Please design the sheet for the stator core of a small servo motor. The finished stack is 46.2 mm long and sits in a 76.00 mm frame bore that tolerates only 0.02 mm of interference.

- Twelve teeth face a ten-pole rotor, 45.2 mm across, with a 0.4 mm running gap. Each tooth carries 0.41 mWb, alternating at up to 500 Hz.
- Each tooth takes 30 turns of 0.95 mm wire in four layers, ten places along the tooth, over 0.25 mm insulation.
- The winding nozzle needs 5 mm between coils, which end up 1 mm apart.
- A 2 mm pin in the frame, in line with a tooth's middle, reaches in to 37.0 mm from the axis.
- Insulator pegs, 1.5 mm across, enter behind each tooth's middle at 35.0 mm radius.

We need about 7.9 million a year.

The coils end up too close for the nozzle, so the core has to open. Each sheet has twelve sheared joints. Eleven end under a hinge 0.36 mm thick at the rim; the twelfth is open, so the ring unrolls.

The material is M270-35A, 0.35 mm thick. Eddy loss rises with thickness squared, so 0.5 mm sheet would double it at 500 Hz. A progressive die suits the volume and shears the joints without scrap.

Teeth are 6 mm wide: 0.41 mWb over 6 × 46.2 mm is about 1.5 T. Their sides are 10.45 mm long from corner to corner, enough for ten wires and the insulation. The joint faces touch over only 2.3 mm, so the iron works harder there than in the teeth.

The outside is 76.02 mm and the bore 46 mm. A groove 2.2 mm wide, with its floor at 36.9 mm, clears the frame's pin. It is repeated behind every tooth, so any of them can take the pin. A 1.6 mm hole takes each peg.

The model, in CadQuery:

```python
"""Stator lamination. Twelve teeth on eleven thin hinges at the rim; the twelfth joint is open to the outside."""

import math
import cadquery as cq

FRAME_BORE = 76
TEETH = 12
FIRST_TOOTH = 94  # degrees from X; in the motor this lines a slot up with the pins of the power socket
SHEET = 0.35
SHRINK_FIT = 0.02  # frame and core are paired by size, as the frame's wall, thin at its corner reliefs, bears no more; the frame's key pin and the potting resin hold the core when it is hot
STATOR_D = FRAME_BORE + SHRINK_FIT
STATOR_BORE = 46
TOOTH_W = 6
TOOTH_NECK = 24.1  # from the axis to the back of a tooth's shoe
TOOTH_ROOT = 34.55
ROOT_SLOPE = 10
SLOT_MOUTH = 2.4
SLOT_CORNER = 0.5
JOINT_CUT = 0.02  # sheared, without scrap
HINGE = (0.36, 1.4)  # thick, long
HINGE_RELIEF = 0.7
RELIEF_OUT = STATOR_D / 2 - HINGE[0] - HINGE_RELIEF / 2
RELIEF_FLOOR = RELIEF_OUT - HINGE_RELIEF / 2
BACK_GROOVE = (2.2, 36.9)  # wide, floor from the axis; for the winder's jaws, the key pin and the resin
STACKING_CIRCLE = 70
STACKING_HOLE = 1.6


def turned(point, angle):
    """The point turned about the shaft; a corner radius after x and y is kept."""
    c, s = math.cos(math.radians(angle)), math.sin(math.radians(angle))
    return (point[0] * c - point[1] * s, point[0] * s + point[1] * c, *point[2:])


def around(point, count, first=0):
    return [turned(point, first + 360 * k / count) for k in range(count)]


def slope(angle):
    return math.tan(math.radians(angle))


TOOTH_ANGLES = [FIRST_TOOTH + 360 * k / TEETH for k in range(TEETH)]
HALF_SLOT = 180 / TEETH
JOINT_ANGLES = [angle + HALF_SLOT for angle in TOOTH_ANGLES]
SEAM_ANGLE = JOINT_ANGLES[TEETH // 2]
STACKING_HOLES = around((STACKING_CIRCLE / 2, 0), TEETH, FIRST_TOOTH)


def outline(points):
    """A plate, thick as the sheet, through corners (x, y) or (x, y, radius)."""
    plate = cq.Workplane("XY").polyline([p[:2] for p in points]).close().extrude(SHEET)
    for radius in sorted({p[2] for p in points if len(p) > 2}):
        corners = [p[:2] for p in points if p[2:] == (radius,)]
        plate = (
            plate.edges("|Z")
            .filter(lambda e: any(math.dist(e.Center().toTuple()[:2], c) < 1e-5 for c in corners))
            .fillet(radius)
        )
    return plate


def beside_slot(x, gap):
    """The point at x along the tooth on X that lies a gap short of the middle of the slot."""
    return (x, x * slope(HALF_SLOT) - gap / math.cos(math.radians(HALF_SLOT)))


def root_corner(inset=0):
    return (TOOTH_ROOT - inset * (slope(ROOT_SLOPE) + 1 / math.cos(math.radians(ROOT_SLOPE))), TOOTH_W / 2 + inset)


def root_end(inset, gap):
    """Where the tooth's sloping root comes within a gap of the middle of the slot."""
    x, y = root_corner(inset)
    return beside_slot((x + (y - beside_slot(0, gap)[1]) * slope(ROOT_SLOPE)) / (1 + slope(HALF_SLOT) * slope(ROOT_SLOPE)), gap)


def flank(inset=0):
    """The two rounded corners of a tooth's side."""
    return [(TOOTH_NECK + inset, TOOTH_W / 2 + inset, SLOT_CORNER - inset), (*root_corner(inset), SLOT_CORNER - inset)]


def mirrored(half):
    return [*[(p[0], -p[1], *p[2:]) for p in half[::-1]], *half]


def slot_outline():
    """The slot that lies on X, from its mouth round both teeth."""
    half = [turned(p, -HALF_SLOT) for p in (beside_slot(STATOR_BORE / 2 - 2, SLOT_MOUTH / 2), beside_slot(TOOTH_NECK, SLOT_MOUTH / 2), *flank())]
    return [*half, (math.hypot(*root_end(0, 0)), 0), *[(p[0], -p[1], *p[2:]) for p in half[::-1]]]


def back_groove():
    wide, floor = BACK_GROOVE
    return mirrored([(floor, wide / 2, 0.2), (FRAME_BORE / 2 + 0.5, wide / 2)])


slot, groove = outline(slot_outline()).val(), outline(back_groove()).val()
sheet = (
    cq.Workplane("XY")
    .circle(STATOR_D / 2)
    .circle(STATOR_BORE / 2)
    .extrude(SHEET)
    .polarArray(0, JOINT_ANGLES[0], 360, TEETH)
    .cutEach(lambda loc: slot.moved(loc))
    .polarArray(TOOTH_NECK, JOINT_ANGLES[0], 360, TEETH)
    .rect(RELIEF_OUT - TOOTH_NECK, JOINT_CUT, centered=(False, True))
    .cutBlind(SHEET)
    .polarArray(RELIEF_OUT, JOINT_ANGLES[0], 360, TEETH)
    .slot2D(HINGE[1], HINGE_RELIEF, 90)
    .cutBlind(SHEET)
    .polarArray(RELIEF_FLOOR + HINGE[1], SEAM_ANGLE, 360, 1)
    .slot2D(2 * HINGE[1], HINGE[1])
    .cutBlind(SHEET)
    .polarArray(0, FIRST_TOOTH, 360, TEETH)
    .cutEach(lambda loc: groove.moved(loc))
    .pushPoints(STACKING_HOLES)
    .circle(STACKING_HOLE / 2)
    .cutBlind(SHEET)
)

result = sheet
```
